A rocker in the hip drive of a powered leg frame swings on a fixed pin. This part is its centre.

- Pin: 10 mm diameter, between two walls 37 mm apart.
- It turns on two flanged bushes, 12 mm outside, 12 mm long including a 1 mm flange. Their flanges face the walls.
- Two rocker plates, each 6 mm thick with a 15.96 mm bore, must sit square to the pin. Their inner faces lie 11.3 mm either side of the middle.
- Load: up to 9.8 kN across the pin, shared by both plates, while the rocker swings to and fro through 57°.
- The plates must not work loose or creep together.
- 80 a year.

The two bushes must share one axis and the two plates must stay parallel, so a single turned piece does both jobs. It is 7075-T6, turned in bar.

The ends are 15.98 mm in diameter. That gives 0.02 mm of press in the plates' bores. Between them the body grows to 17.98 mm, and its shoulders, 22.6 mm apart, stop the plates where they belong.

The 12 mm bore runs straight through, which keeps both bush seats in line. Each mouth has a 1 mm chamfer to clear the bend under the bush's flange. The hub is 34.6 mm long, so with two 1 mm flanges it fills 36.6 of the 37 mm between the walls and leaves 0.4 mm of play in all.

Each bush has 11 mm of length in the bore, so the pressure is 9,800 / (2 × 10 × 11) = 45 MPa.

The part in build123d (millimetres):

```python
"""Rocker hub. Holds the rocker's two bushes in line; a plate is pressed onto each end, up to the shoulder"""

from math import asin, atan2, cos, pi, sin
from build123d import *

PIN = 10
BUSH_WALL = 1  # wrapped bushes, ISO 3547: the bend under a flange asks a chamfer of this size
RUNNING = 0.02
ROCKER_T = 6
ROCKER_IN = 11.3
ROCKER_HUB = 16
ROCKER_HALF = ROCKER_IN + ROCKER_T
ADD = Mode.ADD


def belt(circles, grow=0):
    """The face inside a taut line that runs anticlockwise round circles (u, v, radius); a negative radius is a hollow."""
    circles = [(Vector(u, v), r + grow) for u, v, r in circles]
    runs = []
    for (a, ra), (b, rb) in zip(circles, circles[1:] + circles[:1]):
        heading = atan2((b - a).Y, (b - a).X) - asin((rb - ra) / (b - a).length)
        left = Vector(-sin(heading), cos(heading))
        runs.append((a - left * ra, b - left * rb, heading))
    edges = []
    for (centre, r), (_, start, before), (end, onward, after) in zip(circles, runs[-1:] + runs, runs):
        if (end - start).length > 1e-6:
            middle = before + ((after - before) % (2 * pi) if r > 0 else -((before - after) % (2 * pi))) / 2
            edges.append(Edge.make_three_point_arc(start, centre - Vector(-sin(middle), cos(middle)) * r, end))
        if (onward - end).length > 1e-6:
            edges.append(Edge.make_line(end, onward))
    return Face(Wire(edges))


def corner(before, point, after):
    """The circle (u, v, radius) that rounds a corner; its radius is negative in a right turn."""
    at, r = Vector(*point[:2]), point[2] if len(point) > 2 else 0
    a, b = (Vector(*before[:2]) - at).normalized(), (Vector(*after[:2]) - at).normalized()
    centre = at + (a + b) * (r / a.cross(b).length) if r else at
    return centre.X, centre.Y, r if b.cross(a).Z > 0 else -r


def outline(corners, grow=0):
    """The face inside corners (u, v) or (u, v, radius)."""
    if sum(a[0] * b[1] - a[1] * b[0] for a, b in zip(corners, corners[1:] + corners[:1])) < 0:
        corners = corners[::-1]
    return belt([corner(corners[k - 1], p, corners[(k + 1) % len(corners)]) for k, p in enumerate(corners)], grow)


def turned(profile, mode=ADD, at=Location()):
    """Revolves a half section (radius, z, corner radius) about z."""
    revolve(at * (Plane.XZ * outline(profile)), Axis.Z.located(at), mode=mode)


seat, r = PIN / 2 + BUSH_WALL, (ROCKER_HUB - RUNNING) / 2
end = [(r + 1, ROCKER_IN), (r, ROCKER_IN), (r, ROCKER_HALF - 0.3), (r - 0.3, ROCKER_HALF), (seat + BUSH_WALL, ROCKER_HALF), (seat, ROCKER_HALF - BUSH_WALL)]
with BuildPart() as hub:
    turned([*end, *[(u, -z) for u, z in end[::-1]]])

result = hub.part
```
